- A slip layer between a soft lithium battery pack and the aluminium tray that it slides on.
- Datum: tray centre, y toward the rear, mm. The tray's front edge is at y −120.
- The pack is 91 wide with 4 mm edge radii, so it bears on a flat 83 wide. It slides in from the front and stops at y 98.
- Foam liners stand on the tray on both sides, 90 apart, and behind the pack from y 98.
- The tray has six vents, 80 long fore and aft and 20 wide, at x −28, 0, 28 and y ±45. They must stay open, and their edges must not touch the pack.
- The pack weighs 2.55 kg and lands at up to 3 g: 75 N.
- Height over the pack is scarce: under 1 mm for this layer.
- 60 a year.

Smooth, tough and thin points to polyester: 0.25 mm PET with an adhesive back, cut by laser. It takes a quarter of the height allowed.

The film is 89 wide. That covers the pack's 83 mm flat with 3 to spare on each side, and lies between the liners with 0.5 a side. It runs from the tray's front edge to the rear liner, 218 long, so the pouch is on film from the moment it enters and never crosses a bare edge on the way.

Its six openings follow the vents but are 77 x 17. The film so laps every vent edge by 1.5 mm and covers the metal corner that could cut the pouch, while most of the vent stays open. Corners have 3 mm radii, which are less ready to peel.

The part in build123d (millimetres):

```python
"""Tray film. Self-adhesive polyester that keeps the pack's pouch off the metal and off the vents' edges."""

from build123d import *

VENT_L, VENT_W = 80, 20
FILM_T, FILM_W, FILM_LIP = 0.25, 89, 1.5
CASE_FRONT = -120
PACK_SIZE, PACK_FRONT = (91, 200, 64), -102  # the bay leaves 3 above it for tolerance and swelling
UP = (0, 0, 1)
PITCHES = {2: 0.4, 2.5: 0.45, 3: 0.5, 4: 0.7, 5: 0.8}


def drill(holes):
    for hole in holes:
        hanging = dict(align=(Align.CENTER, Align.CENTER, Align.MAX), mode=Mode.SUBTRACT)
        with Locations(Plane(hole.at, z_dir=-Vector(hole.way))):
            if hole.thread:
                Cylinder(hole.d / 2, hole.thread, **hanging)
            if hole.depth > hole.thread:
                Cylinder((hole.d - PITCHES[hole.d] if hole.thread else hole.d) / 2, hole.depth, **hanging)
            if hole.sink:
                Cone(hole.d / 2, hole.sink / 2, (hole.sink - hole.d) / 2, **hanging)


def corners(width, length, x=0, y=0):
    return [(x + i * width / 2, y + j * length / 2) for i, j in ((1, 1), (-1, 1), (-1, -1), (1, -1))]


def outline(points, radius=0, plane=Plane.XY):
    with BuildSketch(plane) as sketch:
        with BuildLine():
            Polyline(*points, close=True)
        make_face()
        if radius:
            fillet(sketch.vertices(), radius)
    return sketch.sketch


def panel(width, length, radius, x=0, y=0, plane=Plane.XY):
    return outline(corners(width, length, x, y), radius, plane)


def plate(sketch, thickness, holes=(), windows=()):
    with BuildPart() as part:
        extrude(sketch, thickness, dir=UP)
        for window in windows:
            extrude(window, thickness, dir=UP, mode=Mode.SUBTRACT)
        drill(holes)
    return part.part


def slot(length, width, x=0, y=0, angle=0, plane=Plane.XY):
    with BuildSketch(plane) as sketch:
        with Locations((x, y)):
            SlotOverall(length, width, rotation=angle)
    return sketch.sketch


def tray_vents(lip=0):
    return [slot(VENT_L - 2 * lip, VENT_W - 2 * lip, x, y, 90) for x in (-28, 0, 28) for y in (-45, 45)]


stop = PACK_FRONT + PACK_SIZE[1]

result = plate(panel(FILM_W, stop - CASE_FRONT, 3, 0, (stop + CASE_FRONT) / 2), FILM_T, windows=tray_vents(FILM_LIP))
```
